The first gear of a reduction drive sits on the shaft of a small DC motor, which works a transfer switch for a few seconds at a time.

- Motor shaft: 5 mm, with a flat 2 mm from its axis over the last 8.5 mm. Speed is 2,200 rpm, in both directions.
- Mating wheel: acetal, 54 teeth, module 0.8, 20° pressure angle, no profile shift, 6 mm wide. Its rear face is 1 mm in front of where the flat begins.
- Centre distance 26.64 mm; reduction 4.5 to 1.
- Torque: a slipping ring in the wheel's hub lets go at 1 N m, so the pinion sees 1 / 4.5 = 0.22 N m.
- It must not creep along the shaft, and can't be reached once the gearbox is closed.
- The gearbox is greased. 12,000 a year are needed.

A reduction of 4.5 from 54 teeth means 12 teeth. An unshifted 20° gear with so few would be undercut at the root. The shift that avoids this is (17 - 12) / 17 = 0.29 modules, and the pinion has 0.3. That also gives the centre distance: 0.8 x (33 + 0.3) = 26.64 mm.

The pinion is 8 mm long, so it overlaps the 6 mm wheel by 1 mm at each end. Its bore is 5.06 mm with a flat that takes the torque, and 1.5 mm of metal remains between bore and tooth roots. Retaining compound in the 0.06 mm of clearance keeps it on the shaft without a screw.

Teeth, bore and flat have one section all along, so sintered steel can be pressed to shape with no cutting afterwards. The tooth force is only 0.22 N m / 4.8 mm = 46 N, against acetal, so it is not hardened.

The model, in build123d:

```python
"""Motor pinion. The flat drives it; retaining compound keeps it on the shaft."""

from math import acos, cos, degrees, pi, radians, sin, tan
from build123d import *

CUT = Mode.SUBTRACT
SIDES = (1, -1)


def polar(radius, angle, about=(0, 0)):
    return about[0] + radius * cos(radians(angle)), about[1] + radius * sin(radians(angle))


FIT = 0.06  # clearance of the bore on the motor shaft, for the retaining compound
MOTOR_SHAFT = 5
MOTOR_FLAT = 2
STAGES = ((0.8, 12, 54), (1, 12, 55), (1.5, 12, 46))  # module, pinion, wheel
SHIFT, PRESSURE_ANGLE = 0.3, 20  # only the pinions are shifted
FIRST_WHEEL_W = 6


def teeth(z, module, count, shift):
    """A spur gear's involute outline, with a tooth on +x, round roots and 0.15 modules of backlash in a pair."""
    pitch, pressure = module * count / 2, radians(PRESSURE_ANGLE)
    tip, working, root = (pitch + module * (shift + height) for height in (1, -1, -1.3))
    base, step = pitch * cos(pressure), 360 / count
    foot = max(base, working)

    def flank(r, side, centre):
        roll = acos(min(base / r, 1))
        half = (pi / 2 + 2 * shift * tan(pressure) - 0.075) / count + tan(pressure) - pressure - tan(roll) + roll
        return polar(r, centre + side * degrees(half))

    with BuildSketch(Plane.XY.offset(z), mode=Mode.PRIVATE) as sketch:
        with BuildLine(mode=Mode.PRIVATE) as tooth:
            for side in SIDES:
                ThreePointArc(*(flank(r, side, 0) for r in (foot, (foot + tip) / 2, tip)))
                if foot > working:
                    Line(flank(working, side, 0), flank(foot, side, 0))
            ThreePointArc(flank(tip, -1, 0), (tip, 0), flank(tip, 1, 0))
            ThreePointArc(flank(working, 1, 0), polar(root, step / 2), flank(working, -1, step))
        make_face([edge.rotate(Axis.Z, k * step) for k in range(count) for edge in tooth.edges()])
    return sketch.sketch


def pinion_teeth(z, stage):
    return teeth(z, STAGES[stage][0], STAGES[stage][1], SHIFT)


def motor_shaft_section(z, grow=0):
    with BuildSketch(Plane.XY.offset(z), mode=Mode.PRIVATE) as sketch:
        Circle((MOTOR_SHAFT + grow) / 2)
        with Locations((MOTOR_FLAT + grow / 2, 0)):
            Rectangle(2, MOTOR_SHAFT, align=(Align.MIN, Align.CENTER), mode=CUT)
    return sketch.sketch


with BuildPart() as pinion:
    extrude(pinion_teeth(0, 0), FIRST_WHEEL_W + 2)
    extrude(motor_shaft_section(0, FIT), FIRST_WHEEL_W + 2, mode=CUT)

result = pinion.part
```
